One actuator lifts a scrubber's brush deck through this shaft, which lies across the machine and turns both upper lifting links together.

From the machine's centre, two levers, each 4 mm thick, stand at 23 mm on either side. The actuator pulls backward between them, 90 mm from the shaft's axis, with 750 N and at most 1,000 N. The links lie flat against the shaft's ends, 189.2 mm from centre, and are 4 mm thick. M6 shoulder screws with 11 mm of thread come in through bearing bushes, centred at 197 mm, and through the links. Levers and links may be welded on.

Fixed plates stand 10 mm behind the axis, at 40 mm from centre, and the shaft mustn't touch them as it turns. Spray reaches it. 1,000 a year.

Bending decides here. At 1,000 N each half carries 500 N over 174 mm from lever to bush, or 87 N m. The fixed plates limit the radius to 10 mm, so I take an 18 mm bar, which passes them by 1 mm at rest.

That gives 87,000/573 = 152 MPa in bending. Each half also twists with up to 45 N m, another 39 MPa in shear, together 166 MPa. S355 keeps a factor of two, where plain S235 would leave 1.4.

Under load the 1 mm isn't enough. With 394 mm between the bushes and a second moment of area of 5,153 mm⁴, the shaft bends 1.1 mm toward the fixed plates at 1,000 N, and touches them. So I'm asking the plates' designer for a notch in both front edges beside the shaft, 3 mm deep and 30 mm high, centred on its axis. That leaves 2.9 mm at full pull, and the shaft keeps its 18 mm. It mustn't be fitted to plates without the notches.

The bar is sawn to 378.4 mm, so its ends meet the links. Levers and links are welded on, and the M6 threads, 11 mm deep, are cut afterwards so that heat can't spoil them. Of each screw's thread, 7 mm sits in the shaft. Powder coat keeps the spray off. No turning is needed.

CAD program (build123d, mm):

```python
"""Rocker shaft. It runs along z from one end at z = 0; the machine's centre is halfway, at z = 189.2."""

from build123d import *

Z = Vector(0, 0, 1)
CUT = Mode.SUBTRACT


def rod(d, start, way, length):
    return Solid.make_cylinder(d / 2, length, Plane(start, z_dir=way))


PLATE_X = 195
LINK_T = 4
LINK_GAP = 1.8
ROCKER_D = 18
link_x = lambda plate: plate - LINK_GAP - LINK_T  # from the machine's centre to a link's inner face, where the shaft ends
ROCKER_L, ROCKER_TAP = 2 * link_x(PLATE_X), 9

with BuildPart() as shaft:
    add(rod(ROCKER_D, (0, 0, 0), Z, ROCKER_L))
    add([rod(d, (0, 0, z), way, ROCKER_TAP + more) for z, way in ((0, Z), (ROCKER_L, -Z)) for d, more in ((6, 2), (5, 4))], mode=CUT)

result = shaft.part
```
